Friction under the hub of a prosthetic thumb keeps the thumb where the wearer sets it, and this washer is the rubbing piece. It lies in a 0.8 mm gap between the aluminium hub and an anodised aluminium plate, both about 8 mm in radius there, round a 6 mm post; a 3 mm pin fixed in the hub passes down through the gap, 5.5 mm from the post's centre. Springs press the stack with about 490 N, and the thumb is swung by hand over 68 degrees, many times a day, at 150 hands a year.

Aluminium rubbing on aluminium would gall, so the washer is phosphor bronze. Rolled strip is already flat and 0.8 mm thick, so it only needs cutting by laser and deburring on both faces, holes included: a burr would score the plate's anodising and hold the washer off its seat.

It is 16 mm across, nearly the full width of the hub, because a larger rubbing radius gives more friction torque for the same spring force. Less its holes it has about 160 mm², so 490 N presses with 3 MPa, or a little more where the plate has openings.

The pin passes through a 3.3 mm hole and turns the washer with the hub. All its sliding is then on the plate's side, and the hub's face doesn't wear. The centre hole is 6.3 mm, free of the post. Between the two holes 0.7 mm remains, and 0.85 mm outside the pin's, enough for a pin that only drags the washer round.

The part in CadQuery (millimetres):

```python
"""Clutch washer. The stop pin turns it with the bracket; it rubs on the base plate."""

import math
import cadquery as cq

POST_D = 6
CLUTCH_D = 16
CLUTCH_T = 0.8
STOP_PIN = (3, 8)
STOP_R = 5.5
STOP_ANGLE = 240


def polar(radius, angle, centre=(0, 0)):
    return centre[0] + radius * math.cos(math.radians(angle)), centre[1] + radius * math.sin(math.radians(angle))


CLUTCH_HOLES = [(POST_D + 0.3, 0, 0), (STOP_PIN[0] + 0.3, *polar(STOP_R, STOP_ANGLE))]

washer = cq.Workplane("XY").circle(CLUTCH_D / 2)
for d, x, y in CLUTCH_HOLES:
    washer = washer.moveTo(x, y).circle(d / 2)
washer = washer.extrude(CLUTCH_T)

result = washer
```
